Middle layer of a small car servo. It houses motor and electronics and sheds the motor's heat: 1.6 W steadily, 18 W in short stalls. Datum: centre in plan, underside z = 0, +x to the output end.

- Height 20 mm; must pass a 41 x 20.5 mm opening.
- Motor: 17 mm across, axis x = -9.4, z = 2.8 to 17.8, centred by the deck.
- Deck: oval 17.4 wide, end centres x = ±9.5, underside at z = 17.8. Below it at x = 9.5 hangs a sensor reaching y = ±8.1.
- Board: oval 15.4 wide, same centres, cut off at x = 16 to clear the grommet, z = 0 to 1, pressed upward by foam on the cover. Beside the motor, its parts need room to z = 3.7 within y = ±7.
- Cover spigot: oval 17.4 wide, rising to z = 0.8.
- Seals: O-rings of 0.7 mm cord round deck and spigot, in oval glands 19.2 wide in the parts above and below, press on the top and bottom faces.
- Four 1.7 mm screws along z at x = ±17.5, y = ±8.
- Lead grommet: opening 6.4 wide, 3.3 high from the underside, output end.
- Splashes; 20,000 a year.

Spreading 1.6 W from one end over the whole wall asks for aluminium. At 20,000 a year an extruded 6063 section pays, so I put everything I can into a constant profile: 39 x 20 mm outside, a motor pocket and a 16.6 mm wide bay. The pocket, bored to 17.2 mm, leaves 0.1 mm round the motor for heat paste. Extruding alone holds its width only to about ±0.2 mm, which could close that gap, so I have it extruded at 16.4 mm and bored in one clamping with the deck's rebate. The wall between pocket and bay is 1.2 mm.

Two ribs in the bay reach inward to 7 mm from the end centre. They and the ends of the motor ring hold the board's edge on 0.7 mm at four places.

After sawing, only a few cuts remain. Both ends are milled smooth to the 20 mm height, since saw marks would run across under the O-rings. An oval rebate 17.6 mm wide goes 2.2 mm deep at the top for the deck and 1 mm deep below for board and spigot. The motor ring is cut back to z = 3.7 over the board's parts. The grommet's slot opens downward, so the grommet drops in. The 2 mm screw ways keep 1 mm of metal to the outside. Black anodising helps it radiate.

The part in build123d (millimetres):

```python
"""Middle case."""

from build123d import *

CASE_L, CASE_W, CASE_R = 39, 20, 1.3
WALL = 1.2
END_X = (CASE_L - CASE_W) / 2  # the centres of the round ends of rebates, spigots and glands, which pass inside the screws
ROOM_W = CASE_W - 2 * WALL
SCREW_X, SCREW_Y, SCREW_WAY_D = 17.5, 8, 2
MOTOR_X = -9.4
MIDDLE_H = 20
MIDDLE_CHAMFER = 0.15
BAY_W, RING_WALL, PROFILE_R = 16.6, 1.3, 0.4
MOTOR_BORE = 17.2  # the deck centres the motor, and heat paste fills the gap
SEAT_REACH, SEAT_W, SEAT_ANGLE = 7, 1.6, 50  # two ribs and the ends of the motor ring seat the board and the deck
BOARD_POCKET_H = 3.7
SLOT_W, SLOT_H = 6.4, 3.3
EDGE_R = 0.2
DECK_T = 2.2
MOTOR_D = 17
BOARD_T = 1
BOARD_END = 16
GROMMET_BACK = CASE_L / 2 - BOARD_END - 0.2
UP = (Align.CENTER, Align.CENTER, Align.MIN)
SCREW_PLACES = [(sx * SCREW_X, sy * SCREW_Y) for sx in (-1, 1) for sy in (-1, 1)]


def level(z):
    return Plane.XY.offset(z)


def oval(width, z=0):
    """An outline of that width inside the case, round at both ends."""
    with BuildSketch(level(z)) as outline:
        SlotCenterToCenter(2 * END_X, width)
    return outline.sketch


def middle_profile(bore=MOTOR_BORE):
    """The extruded section, with the motor pocket as bored, and the electronics bay with two ribs."""
    with BuildSketch() as bay:
        SlotCenterToCenter(2 * END_X, BAY_W)
        with Locations((MOTOR_X, 0)):
            Circle(MOTOR_D / 2 + RING_WALL, mode=Mode.SUBTRACT)
        fillet(bay.vertices().group_by(Axis.X)[0], 2 * PROFILE_R)
        with Locations((END_X, 0)):
            with PolarLocations(SEAT_REACH, 2, -SEAT_ANGLE, 2 * SEAT_ANGLE, endpoint=True):
                RectangleRounded(2 * SEAT_W, SEAT_W, PROFILE_R, align=(Align.MIN, Align.CENTER), mode=Mode.SUBTRACT)
    with BuildSketch() as profile:
        RectangleRounded(CASE_L, CASE_W, CASE_R)
        add(bay.sketch, mode=Mode.SUBTRACT)
        with Locations((MOTOR_X, 0)):
            Circle(bore / 2, mode=Mode.SUBTRACT)
    return profile.sketch


with BuildPart() as case:
    extrude(middle_profile(), amount=MIDDLE_H)
    chamfer([e for face in case.faces().filter_by(Plane.XY) for e in face.outer_wire().edges()], MIDDLE_CHAMFER)

    # Rebates for deck and board, and the motor ring cut back over the board's parts
    extrude(oval(ROOM_W, MIDDLE_H - DECK_T), amount=DECK_T, mode=Mode.SUBTRACT)
    extrude(oval(ROOM_W), amount=BOARD_T, mode=Mode.SUBTRACT)
    Box(-2 * MOTOR_X, 2 * SEAT_REACH, BOARD_POCKET_H, align=UP, mode=Mode.SUBTRACT)

    # Slot for the grommet, and the ways of the screws
    with Locations((CASE_L / 2, 0)):
        Box(2 * GROMMET_BACK, SLOT_W, SLOT_H, align=UP, mode=Mode.SUBTRACT)
    with Locations(*[Location((x, y, 0), (180, 0, 0)) for x, y in SCREW_PLACES]):
        CounterSinkHole(SCREW_WAY_D / 2, SCREW_WAY_D / 2 + EDGE_R, MIDDLE_H, 90)

result = case.part
```
